To let a jack down, the user backs off a screw that holds a 7 mm ball on its seat. Please design the screw.

Depths count from the front face of the valve block.
- **Port:** a 12 mm bore to 19.5 mm, then M10 x 1 to 34 mm, then a 9 mm pocket.
- **Ball:** when seated, its near side is 36.5 mm deep. Oil at 69.3 MPa pushes on it from behind through a 5 mm hole: 1,360 N.
- **Drain:** oil that gets past the ball leaves sideways beside it, at tank pressure. None may leak out along the screw.
- **Key:** the pump handle's open end turns it. That is a tube of 20 mm outside and 13 mm inside, with two opposite notches, 4 mm wide and 6 mm deep.

It must stay shut by itself. Outside: damp and grit. 3,000 a year.

The fine M10 x 1 thread locks itself against the 1,360 N, and one turn gives the ball 1 mm to lift.

The screw is 49 mm long, so 12.5 mm stand out of the block. The handle's tube slips over that 11.9 mm shank, and its notches catch a 3 mm cross pin, 20 mm long, in a hole near the end. The inner end is a 6.5 mm tip, 5 mm long, with room round it in the pocket. The thread fills the next 11 mm, and the shank's shoulder stops 1.5 mm short of the tapped hole, so the screw always bears on the ball first.

The seal sees only tank pressure. A groove 8.7 mm across takes an 8.5 x 2 O-ring, squeezed by about a sixth in the 12 mm bore.

C45 can be hardened at the tip, where the ball would otherwise dent it. The screw is turned and threaded in one chucking, cross-drilled, hardened at the tip and blackened.

The part in CadQuery (millimetres):

```python
"""Release screw. z = 0 is the tip's end, which meets the ball 36.5 mm deep in the block; z runs outward, toward the handle."""

import cadquery as cq

RUN = 0.06
RELEASE_THREAD, RELEASE_D, RELEASE_L, RELEASE_TIP, RELEASE_PIN = 10, 12, 49, (6.5, 5), 45
RELEASE_RELIEF = (8.5, 16, 18.5)
RELEASE_GROOVE = (8.7, 22, 24.7)
CROSS_PIN_D = 3

RELEASE = [(RELEASE_TIP[0], 0), RELEASE_TIP, (RELEASE_THREAD - 1.5, RELEASE_TIP[1]), (RELEASE_THREAD, RELEASE_TIP[1] + 0.75), (RELEASE_THREAD, RELEASE_RELIEF[2]),
           (RELEASE_D - 2 * RUN, RELEASE_RELIEF[2]), (RELEASE_D - 2 * RUN, RELEASE_L)]


def turned(outline):
    """The solid of a turned outline."""
    points = [(0, outline[0][1]), *[(d / 2, z) for d, z in outline], (0, outline[-1][1])]
    return cq.Workplane("XZ").polyline(points).close().revolve(360, (0, 0), (0, 1))


def groove(d, z0, z1):
    return cq.Workplane("XY", origin=(0, 0, z0)).circle(d / 2 + 10).circle(d / 2).extrude(z1 - z0)


cross_hole = cq.Workplane("YZ", origin=(0, 0, RELEASE_PIN)).circle(CROSS_PIN_D / 2).extrude(RELEASE_D, both=True)

screw = (
    turned(RELEASE)
    .cut(groove(*RELEASE_RELIEF))
    .cut(groove(*RELEASE_GROOVE))
    .cut(cross_hole)
)

result = screw
```
